Between a strain wave gear and its servo motor, this piece centres the one on the other and closes the grease room. Measured from the outer face of the gear's fixed ring (110 across, twelve M5 screws on a 100 circle, eight of them with 5 mm heads on that face, the four at right angles longer, to clamp this piece), the motor's face lies at 21.5 mm, with a 70 mm pilot 3 long and four M5 screws between them on a 90 circle; the gear's turning cup is 80.7 across and ends level with the ring's outer face, the turning hub is 31.4 across up to 6.2 mm, followed by a 25 mm sleeve for a 25 x 40 x 7 seal, and an O-ring of 87 mm outside and 1.5 mm cord seals the ring's face. The room round it is 118 across up to 12.5 mm; beyond, only two screw channels of the hood come closer, to 54 mm from the axis, each 21 degrees away from the nearest long screw. The motor weighs 3 kg, and 600 pieces are needed a year.

The gear runs well only if motor and fixed ring share an axis, so of the two seats, 110 and 70 mm on opposite faces, the second is turned with the piece centred on the first. The load is just a 3 kg motor and its torque, and 6061 bar turns quickly, so aluminium will do.

The gear side has a lip 3 mm deep over the fixed ring, and inside it a step 1.1 mm deep that squeezes the 1.5 mm O-ring. The bore is 36 mm, which clears the 31.4 hub. The seal sits behind the motor's pilot in a 40 mm seat.

Eight pockets 6 mm deep swallow the screw heads on the ring's face. At the other four places the long screws pass through, with their heads on a step 11 mm above the ring. There the outside drops from 115 to 106 mm, to clear the hood's screw channels. Four M5 threads 10 mm deep take the motor.

The model, in CadQuery:

```python
"""Motor flange. Heights count toward the motor from the fixed ring's inner face, 14 below the outer face that the brief measures from."""

import math
import cadquery as cq

PITCH = {3: 0.5, 4: 0.7, 5: 0.8, 6: 1, 8: 1.25, 10: 1.5, 12: 1.75}
CLEAR = {3: 3.4, 4: 4.5, 5: 5.5, 6: 6.6, 8: 9}
LEAD_IN = 0.5  # chamfer at every seat and spigot
GEAR_FIT = 0.01


def around(diameter, count, start=0, centre=(0, 0)):
    """A bolt circle."""
    return [(centre[0] + diameter / 2 * math.cos(a), centre[1] + diameter / 2 * math.sin(a)) for a in (math.radians(start + 360 * k / count) for k in range(count))]


SPLINE_D = 110
SPLINE_H = 14
SPLINE_PCD = 100
SPLINE_PILOT = 3
O_RING_D = 87
O_RING_STEP = 1.1
FLANGE_D, FLANGE_STEP, FLANGE_NECK_D, MOTOR_FACE, FLANGE_RELIEF_D, FLANGE_BORE = 115, 25, 106, 35.5, 82, 36
HEAD_POCKET_D, HEAD_POCKET = 9.5, 6
SEAL_D = 40
SEAL_SEAT = 24.5
MOTOR_THREAD = 10
SPLINE_HOLES = around(SPLINE_PCD, 12)
FLANGE_HOLES = SPLINE_HOLES[::3]
SPLINE_ONLY_HOLES = [p for p in SPLINE_HOLES if p not in FLANGE_HOLES]
MOTOR_80 = dict(side=80, flange=8, pilot=70, pcd=90, shaft=19, shaft_l=35, rotor=40, cap_d=62, plug_x=-13, key=6, key_seat=3.5)
MOTOR_PILOT_H = 3
MOTOR_80_HOLES = around(MOTOR_80["pcd"], 4, 45)


def drilled_for(thread, depth):
    return depth + 3 * PITCH[thread]


def flange_profile():
    c, lip, pilot = LEAD_IN, SPLINE_H - SPLINE_PILOT, MOTOR_FACE - MOTOR_PILOT_H - 0.5
    r, spline, motor = FLANGE_D / 2, (SPLINE_D + GEAR_FIT) / 2, (MOTOR_80["pilot"] + GEAR_FIT) / 2
    gear_side = [(spline + c, lip), (spline, lip + c), (spline, SPLINE_H), (O_RING_D / 2, SPLINE_H), (O_RING_D / 2, SPLINE_H + O_RING_STEP),
                 (FLANGE_RELIEF_D / 2, SPLINE_H + O_RING_STEP), (FLANGE_RELIEF_D / 2, SPLINE_H + 3), (FLANGE_BORE / 2, SPLINE_H + 3)]
    motor_side = [(motor + c, MOTOR_FACE), (motor, MOTOR_FACE - c), (motor, pilot), (SEAL_D / 2 + c, pilot), (SEAL_D / 2, pilot - c), (SEAL_D / 2, SEAL_SEAT), (FLANGE_BORE / 2, SEAL_SEAT)]
    neck = [(FLANGE_NECK_D / 2 - c, MOTOR_FACE), (FLANGE_NECK_D / 2, MOTOR_FACE - c), (FLANGE_NECK_D / 2, FLANGE_STEP)]  # it clears the hood's screw channels
    return gear_side, motor_side, [*neck, (r - c, FLANGE_STEP), (r, FLANGE_STEP - c), (r, lip + c), (r - c, lip)]


gear_side, motor_side, outside = flange_profile()
motor_face = cq.Workplane("XY", origin=(0, 0, MOTOR_FACE))
spline_face = cq.Workplane("XY", origin=(0, 0, SPLINE_H))

flange = (
    cq.Workplane("XZ")
    .polyline(gear_side + motor_side[::-1] + outside)
    .close()
    .revolve(360, (0, 0, 0), (0, 1, 0))
    .copyWorkplane(motor_face)
    .pushPoints(FLANGE_HOLES)
    .cboreHole(CLEAR[5], HEAD_POCKET_D, MOTOR_FACE - FLANGE_STEP, MOTOR_FACE - SPLINE_H)
    .copyWorkplane(spline_face)
    .pushPoints(SPLINE_ONLY_HOLES)
    .circle(HEAD_POCKET_D / 2)
    .cutBlind(HEAD_POCKET)
    # a blind thread and its tap drill's hole
    .copyWorkplane(motor_face)
    .pushPoints(MOTOR_80_HOLES)
    .cboreHole(5 - PITCH[5], 5, MOTOR_THREAD, drilled_for(5, MOTOR_THREAD))
)

result = flange
```
